- 400 a year: the hollow pivot on the free side of a robot's wrist, fixed to the forearm's cheek.
- Datum: the cheek's outer face. Its bore is 76 mm, with six M3 threads on an 88 mm circle. A cover screw, M3, enters the cheek 42 mm ahead of the centre.
- Bearing 50 × 65 × 7 mm, 7 to 14 mm inboard. The wrist is located sideways elsewhere, so this bearing must float.
- A drum 44 mm across turns inside, ending 3.5 mm outboard.
- Beyond it three leads, side by side from 4 to 13 mm outboard, coil round a spool. The coil opens to about 67 mm and must not reach the cover. The leads come in at 115° from ahead, turning upward.
- Cover: leaves 96 mm across up to 3.5 mm outboard, 95 mm at 5.2 mm and 78 mm at 12.5 mm. Its screw post comes within 37.2 mm of the centre.
- 1 kN radial at the bearing, ±120° of swing.

One turned piece does three jobs: journal, flange and wall for the coiled leads. Journal and pilot are cut in one chucking, so they run true to each other.

The bore is 45 mm, 0.5 mm clear of the drum all round. The journal is 49.98 mm, a slip fit, and its shoulder stands 0.5 mm off the bearing so that the wrist can float. That leaves a wall of 2.5 mm, or 371 mm² of section. Under 1 kN the mean shear is 2.7 MPa, so 6061-T6 is ample.

A 75.96 mm pilot, 4 mm deep, takes the radial load into the cheek, and the screws only hold the 95 mm flange down. At 3.5 mm thick it ends level with the drum, so the leads lie on an even floor. A seventh hole lets the cover's screw through.

The rim is 70 mm inside, 1.5 mm thick and 9 mm high. It holds the opened coil and passes the cover's post by 0.7 mm. A milled gap about 34 mm long lets the leads in.

The model, in CadQuery:

```python
"""Trunnion. Its smooth rim is the outer wall round the coiled leads, and keeps them off the cover and its screw post."""

import math
import cadquery as cq


def polar(r, angle):
    return r * math.cos(math.radians(angle)), r * math.sin(math.radians(angle))


def ring(circle, count, first=None):
    """Points on a bolt circle, half a step off the x axis unless first says otherwise."""
    return [polar(circle / 2, (180 / count if first is None else first) + 360 * k / count) for k in range(count)]


PLAY = 0.04  # off the pilot, which slips into its bore; the journal takes half of it
LEAD = 0.5  # lead-in chamfer
FORK_Y = 41
WRIST_HALF = 34
BEARINGS = {"618/8": (8, 16, 4), "6810": (50, 65, 7)}
RIGHT_BORE = 76
CHEEK_DISC = 95
CHEEK_DISC_THICK = 3.5
CHEEK_PILOT = 4
RIGHT_SCREWS = ring(88, 6)
FORE_COVER_TIP = [(42, 0)]
LINING = 1.5  # wall of the rim
CABLE_DRUM = (41, 44, 4.5, 22.5)
LOOP_RIM, LOOP_GATE = (70, 9), (115, 42, 8)  # the trunnion's rim round the coiled leads: bore and height; angle, span and width of the way in


def arc_slot(plane, radius, angle, span, width, depth):
    start, end = angle - span / 2, angle + span / 2
    inner, outer = radius - width / 2, radius + width / 2

    def cap(at, way):
        x, y = polar(radius, at)
        dx, dy = polar(width / 2, at + way * 90)
        return x + dx, y + dy

    return (
        plane.moveTo(*polar(outer, start))
        .threePointArc(polar(outer, angle), polar(outer, end))
        .threePointArc(cap(end, 1), polar(inner, end))
        .threePointArc(polar(inner, angle), polar(inner, start))
        .threePointArc(cap(start, -1), polar(outer, start))
        .close()
        .extrude(depth)
    )


CLEAR = {3: 3.4, 4: 4.5, 5: 5.5, 6: 6.6, 8: 9, 10: 11, 12: 13.5}
JOURNAL_R, JOURNAL_END = (BEARINGS["6810"][0] - PLAY / 2) / 2, WRIST_HALF - FORK_Y - BEARINGS["6810"][2]
JOURNAL_ROOT = WRIST_HALF - FORK_Y + 0.5  # this bearing floats; the reducer on the wrist's other side locates the wrist
TRUNNION_R, TRUNNION_PILOT = CABLE_DRUM[1] / 2 + 0.5, (RIGHT_BORE - PLAY) / 2
RIM_R, RIM_TOP = LOOP_RIM[0] / 2, CHEEK_DISC_THICK + LOOP_RIM[1]
TRUNNION = [(TRUNNION_R + LEAD, JOURNAL_END), (JOURNAL_R - LEAD, JOURNAL_END), (JOURNAL_R, JOURNAL_END + LEAD), (JOURNAL_R, JOURNAL_ROOT), (JOURNAL_R + 1.5, JOURNAL_ROOT),
            (JOURNAL_R + 1.5, -CHEEK_PILOT), (TRUNNION_PILOT - LEAD, -CHEEK_PILOT), (TRUNNION_PILOT, LEAD - CHEEK_PILOT), (TRUNNION_PILOT, 0), (CHEEK_DISC / 2, 0),
            (CHEEK_DISC / 2, CHEEK_DISC_THICK), (RIM_R + LINING, CHEEK_DISC_THICK), (RIM_R + LINING, RIM_TOP), (RIM_R + LEAD, RIM_TOP), (RIM_R, RIM_TOP - LEAD), (RIM_R, CHEEK_DISC_THICK),
            (TRUNNION_R + LEAD, CHEEK_DISC_THICK), (TRUNNION_R, CHEEK_DISC_THICK - LEAD), (TRUNNION_R, JOURNAL_END + LEAD)]

gate = arc_slot(cq.Workplane("XY", origin=(0, 0, CHEEK_DISC_THICK)), RIM_R + LINING / 2, *LOOP_GATE, LOOP_RIM[1])
screws = cq.Workplane("XY").pushPoints(RIGHT_SCREWS + FORE_COVER_TIP).circle(CLEAR[3] / 2).extrude(CHEEK_DISC_THICK)

result = (
    cq.Workplane("XZ")
    .polyline(TRUNNION)
    .close()
    .revolve(360, (0, 0, 0), (0, 1, 0))
    .cut(gate)
    .cut(screws)
)
```
